Each of the two fingers of a toggle gripper is pushed shut by a short link, so 3,000 a year are needed, and the two in a gripper must be equally long. Taking the crosshead's pin as the datum, the finger's pin is 19 away; both pins are 6 across and turn in greased bushes, 8 outside and 8 long, in forks 8.2 wide. The link swings 48° from just past square to the piston rod, the crosshead's fork closes 6.6 behind its pin, and the worst load is a push of 2.95 kN.

A plain steel bar with two eyes does this job. It is 8 thick, so the bushes sit flush and the link has 0.2 of play in the forks. The push gives 2955 / (6 × 8) = 62 MPa on each bush, and only 34 MPa in the solid 11 x 8 middle.

C45 is milled from bar and plated with black zinc. Both eyes are reamed in the same set-up, which is what keeps a pair of links equal.

The width of 11 leaves 1.5 round each bush. Square ends would reach 7.8 from the pin and strike the crosshead's fork, which closes at 6.6. Chamfers of 3 bring the corners in to 6.0, so the link swings past with about 0.5 to spare. The ends are alike, and the link fits either way round.

CAD program (build123d, mm):

```python
"""Lever. The origin lies midway between the pins, which run along Z: the crosshead's at x = -9.5, the finger's at x = 9.5."""

from build123d import *

LEAD = 0.3  # chamfer at the bush seats and round both faces
LEVER_L = 19
LEVER_W, LEVER_T, LEVER_CHAMFER = 11, 8, 3
PIN_D = 6
LEVER_BUSH = (PIN_D, 8, LEVER_T)  # ISO 3547 wrapped bush: bore, outside, length; it bears 62 MPa at the hardest lock, of the 70 that its liner takes

with BuildPart() as lever:
    with BuildSketch() as outline:
        Rectangle(LEVER_L + LEVER_W, LEVER_W)
        chamfer(outline.vertices(), LEVER_CHAMFER)
        with GridLocations(LEVER_L, 0, 2, 1):
            Circle(LEVER_BUSH[1] / 2, mode=Mode.SUBTRACT)
    extrude(amount=LEVER_T / 2, both=True)
    chamfer(lever.edges().filter_by(Plane.XY), LEAD)

result = lever.part
```
